- Seals the hole that a needle makes in the bottom of a plastic centrifuge tube, and seals round the needle itself.
- It sits in a round pocket 10 mm wide and 3 mm deep, open at the top. The pocket's floor has a 3 mm hole in the middle.
- The needle is 2 mm thick with a closed point. With a tube in place its point rests 0.5 mm below the pocket's rim, and slides 12 mm up from there on the pocket's axis. Without a tube the pocket rises 5 mm, off the point.
- The tube's round end, 14 mm across, is pressed down on it with about 15 N.
- Liquid: sugar and salt solutions at up to 1 bar.
- It must stay in place when the needle is drawn back, yet come out by hand for replacement.
- 120 a year are fitted.

Only something soft can seal on a round tube end and a sliding needle at once, so this is a rubber disc. A simple two-plate mould forms it, bore included.

It is 3 mm thick and ends flush with the pocket's rim, so the tube's end presses straight into it. At 10.2 mm across it is 0.2 larger than the pocket, which holds it against the drag of the needle without glue.

I mould a 1.5 mm bore rather than let the needle cut its own way. The 2 mm needle stretches that bore by a third, and this stretch is the seal. The point rests inside the bore while a tube is in place; when the pocket comes down again, the bore guides it back in. The pocket's 3 mm hole leaves little rubber unsupported under the load.

The model, in FreeCAD:

```python
"""Septum."""

import FreeCAD as App
import Part
from FreeCAD import Vector

SEPTUM_D, SEPTUM_T = 10, 3

septum = Part.makeCylinder((SEPTUM_D + 0.2) / 2, SEPTUM_T)
bore = Part.makeCylinder(1.5 / 2, SEPTUM_T + 2, Vector(0, 0, -1))

result = septum.cut(bore)
Part.show(result)
```
